- Common housing of two spray pumps under a drone's tank.
- Datum: middle of the common pump axis; x along it, y aft, z up.
- Tank outlet: a 37.8 mm spigot with an O-ring 33 x 3, pointing down at y -80, ends at z -3. The tank's boss round it, 62 mm across, ends at z 22; the tank's floor is at z 58.
- Each end, at x ±45, is closed by an 80 mm square plate with M5 screws at ±31 mm and an O-ring 65 x 2.5. Its impeller, 56 mm across, reaches 17 mm in.
- A drain plug M24 x 1.5 carries a strainer, 22.2 mm across and 58 mm long. All liquid must pass it.
- Two hose tails, M12 x 1.25, face aft.
- 13 L/min a side, up to 3.5 bar at 9,000 rpm.
- Nothing below z -77.
- 300 a year.

A moulded housing with this many crossing bores needs slides from several sides, too much tool for 300 a year. It is milled from an acetal block, which does not corrode and takes threads.

Each end has a chamber 60 mm wide and 18 mm deep, which leaves 2 mm round the impeller and 1 mm beyond it. A 30 mm eye joins the two. Liquid drops from the 38 mm inlet bore into a long channel, where the strainer lies across its path, and on to the eye. The inlet seals on its bore, so the tank's height may vary.

The top steps down to z 9 under the tank's boss and rises to z 40 round the chambers. The underside stops at z -62. Each outlet leaves 19 mm off the axis, on the side where its impeller runs aft. A true tangent, at 28 mm, would cut into the end screws' threads.

At 3.5 bar, taken out to the 71 mm outer wall of the O-ring's groove, an end plate is pushed with 1.39 kN, 0.35 kN a screw. The M5 threads are therefore 14 mm deep.

CAD program (CadQuery, mm):

```python
"""Pump body."""

import cadquery as cq

PITCH = {5: 0.8, 12: 1.25, 24: 1.5}  # M12 and M24 are fine
SIDES = (1, -1)


def corners(u, v):
    return [(u, v), (-u, v), (-u, -v), (u, -v)]


SEAL_BORE = 38
PUMP_HALF, PUMP_SQUARE, PUMP_FRONT, PUMP_STEP, PUMP_KEEL, CHAMBER_D, CHAMBER_L, EYE_D, SUCTION_Z = 45, 80, -116, 9, -62, 60, 18, 30, -21
PUMP_SEAL = (65, 2.5)
PUMP_ENDS = [cq.Plane(origin=(s * PUMP_HALF, 0, 0), xDir=(0, s, 0), normal=(s, 0, 0)) for s in SIDES]  # z points outward
PUMP_SEATS = corners(31, 31)
PUMP_INLET, INLET_DEPTH = (0, -80, PUMP_STEP), 16
PUMP_OUTLETS = cq.Workplane("ZX", origin=(0, PUMP_SQUARE / 2, 0)).pushPoints([(s * 19, s * 34) for s in SIDES])  # each 19 mm off the axis, on the side where its impeller runs aft
DRAIN_AT = cq.Workplane("XZ", origin=(0, PUMP_FRONT, SUCTION_Z))
DRAIN_THREAD = 24


def drill(seats, d, depth):
    return seats.circle(d / 2).extrude(-depth)


def seal_room(ring):
    """Inner radius, outer radius and depth of a face groove that squeezes an O-ring by a fifth."""
    bore, cord = ring
    inner = bore / 2 - 0.2 * cord
    return inner, inner + 1.4 * cord, 0.8 * cord


half = PUMP_SQUARE / 2

# (y, z, radius) of each corner
profile = [
    (half, half, 8),
    (-half, half, 8),
    (-half, PUMP_STEP, 0),
    (PUMP_FRONT, PUMP_STEP, 0),
    (PUMP_FRONT, -48, 8),
    (-84, PUMP_KEEL, 16),
    (-40, PUMP_KEEL, 24),
    (-10, -half, 12),
    (half, -half, 8),
]
body = cq.Workplane("YZ").polyline([(y, z) for y, z, _ in profile]).close().extrude(PUMP_HALF, both=True)
for y, z, radius in profile:
    if radius:
        body = body.edges("|X").edges(cq.selectors.NearestToPointSelector((0, y, z))).fillet(radius)

# Both impeller chambers, with lead-in chamfers, and the eye between them
lead = 0.5
chamber_floor = PUMP_HALF - CHAMBER_L
chambers = (
    cq.Workplane("XY")
    .polyline([
        (-PUMP_HALF, 0),
        (-PUMP_HALF, CHAMBER_D / 2 + lead),
        (-PUMP_HALF + lead, CHAMBER_D / 2),
        (-chamber_floor, CHAMBER_D / 2),
        (-chamber_floor, EYE_D / 2),
        (chamber_floor, EYE_D / 2),
        (chamber_floor, CHAMBER_D / 2),
        (PUMP_HALF - lead, CHAMBER_D / 2),
        (PUMP_HALF, CHAMBER_D / 2 + lead),
        (PUMP_HALF, 0),
    ])
    .close()
    .revolve(360, (0, 0, 0), (1, 0, 0))
)
body = body.cut(chambers)

inner, outer, depth = seal_room(PUMP_SEAL)
for end in PUMP_ENDS:
    body = body.cut(cq.Workplane(end).circle(outer).circle(inner).extrude(-depth))
    # Blind threads, with their core holes three pitches deeper
    seats = cq.Workplane(end).pushPoints(PUMP_SEATS)
    body = body.cut(drill(seats, 5, 14))
    body = body.cut(drill(seats, 5 - PITCH[5], 14 + 3 * PITCH[5]))

# Inlet seat with a lead-in chamfer
inlet_lead = 1.5
inlet = (
    cq.Workplane("XZ", origin=PUMP_INLET)
    .polyline([
        (0, -INLET_DEPTH),
        (SEAL_BORE / 2, -INLET_DEPTH),
        (SEAL_BORE / 2, -inlet_lead),
        (SEAL_BORE / 2 + inlet_lead, 0),
        (0, 0),
    ])
    .close()
    .revolve(360, (0, 0, 0), (0, 1, 0))
)
body = body.cut(inlet)
body = body.cut(drill(cq.Workplane("XY", origin=PUMP_INLET), 20, PUMP_STEP - SUCTION_Z))

body = body.cut(drill(DRAIN_AT, DRAIN_THREAD, 14))
body = body.cut(drill(DRAIN_AT, DRAIN_THREAD - PITCH[DRAIN_THREAD], -PUMP_FRONT + 8))
body = body.cut(drill(PUMP_OUTLETS, 12, 11))
body = body.cut(drill(PUMP_OUTLETS, 12 - PITCH[12], 28))

result = body
```
